The robot's camera head turns endlessly on a fixed hollow spindle. Heights count from the floor of the head's base.

- Base: floor 8 thick with a 24 mm bore; three M4 screws from below on a radius of 18.
- Two 6804 bearings (20 × 32 × 7) with lower faces at 7 and 30. The turning part's foot, 42 across, is also at 7.
- A collar with an M4 set screw at 45 mustn't shift.
- A worm wheel on a 20 × 22 × 7 tolerance ring, 8 wide, ends at 60 and must be kept from rising. The ring slips at 6 N m.
- A slip-ring capsule of 12.5 diameter hangs inside from the top, at 63.5; its leads leave below.

Worst side load: 190 N at a height of 114. Damp air gets in during service. We build 120 a year.

I turn it from 303 stainless: it cuts freely, and its seats don't rust when the head is opened in the wet.

From below: a 23.9 mm spigot enters the base's bore and centres it. A flange of 48 mm, 6 thick, takes the three tapped M4 holes and ends 1 mm below the turning foot. A 23.5 mm shoulder fills that millimetre under the inner ring only. Above runs one 20 mm diameter for bearings, collar and tolerance ring.

The through bore is 12.6 mm for the capsule, which leaves a 3.7 mm wall. The side load makes 190 × 107 = 20 N m at the shoulder. Over 662 mm³ that is 31 MPa.

A circlip groove at 60, 19 mm across, stops the wheel from rising. At 45 a milled seat, 1 mm deep, gives the set screw a positive hold, so the collar can't creep.

The model, in CadQuery:

```python
"""Pan spindle. Hollow, for the slip ring. Here z = 0 lies 38 above the floor of the head's base"""

import cadquery as cq

PLATE_T = 6
MAST_TOP = 1263
DAMPER_GAP = 22
BASE_Z = MAST_TOP + 2 * PLATE_T + DAMPER_GAP
BASE_H = 45
BASE_FLOOR = 8
PAN_Z = BASE_Z + BASE_H + 1
SPINDLE_SCREW_R = 18
SPINDLE_D = 20
PAN_BEARING_Z = (-31, -8)
WHEEL_UP = 18
WHEEL_W = 8
HUB_SCREW_DOWN = 11

FLOOR_DOWN, SPINDLE_TOP, SLIP_RING_D = BASE_Z + BASE_FLOOR - PAN_Z, WHEEL_UP + 7.5, 12.5
SPINDLE = [(11.5, FLOOR_DOWN - 4), (11.95, FLOOR_DOWN - 3.5), (11.95, FLOOR_DOWN), (24, FLOOR_DOWN), (24, FLOOR_DOWN + 6), (11.75, FLOOR_DOWN + 6), (11.75, PAN_BEARING_Z[0]),
           (SPINDLE_D / 2, PAN_BEARING_Z[0]), (SPINDLE_D / 2, SPINDLE_TOP - 0.5), (SPINDLE_D / 2 - 0.5, SPINDLE_TOP)]
SPINDLE_BORE = SLIP_RING_D + 0.1
CLIP_GROOVE = (19, 1.3)
DIMPLE = (5.5, 1)


def clip_groove(z):
    """DIN 471 for 20."""
    return cq.Workplane("XY", origin=(0, 0, z)).circle((SPINDLE_D + 1) / 2).circle(CLIP_GROOVE[0] / 2).extrude(CLIP_GROOVE[1])


def dimple(z):
    """Seat for a set screw, on +x."""
    return cq.Workplane("YZ", origin=(SPINDLE_D / 2, 0, z)).circle(DIMPLE[0] / 2).extrude(-DIMPLE[1])


bore = cq.Workplane("XY", origin=(0, 0, FLOOR_DOWN - 4)).circle(SPINDLE_BORE / 2).extrude(SPINDLE_TOP - FLOOR_DOWN + 4)
screw_holes = (
    cq.Workplane("XY", origin=(0, 0, FLOOR_DOWN + 6))
    .polarArray(SPINDLE_SCREW_R, 60, 360, 3)
    .circle(4 / 2)
    .extrude(-6)
)

spindle = (
    cq.Workplane("XZ")
    .polyline([(0, FLOOR_DOWN - 4), *SPINDLE, (0, SPINDLE_TOP)])
    .close()
    .revolve(360, (0, 0, 0), (0, 1, 0))
    .cut(bore)
    .cut(clip_groove(WHEEL_UP + WHEEL_W / 2))
    .cut(dimple(WHEEL_UP - HUB_SCREW_DOWN))
    .cut(screw_holes)
)

result = spindle
```
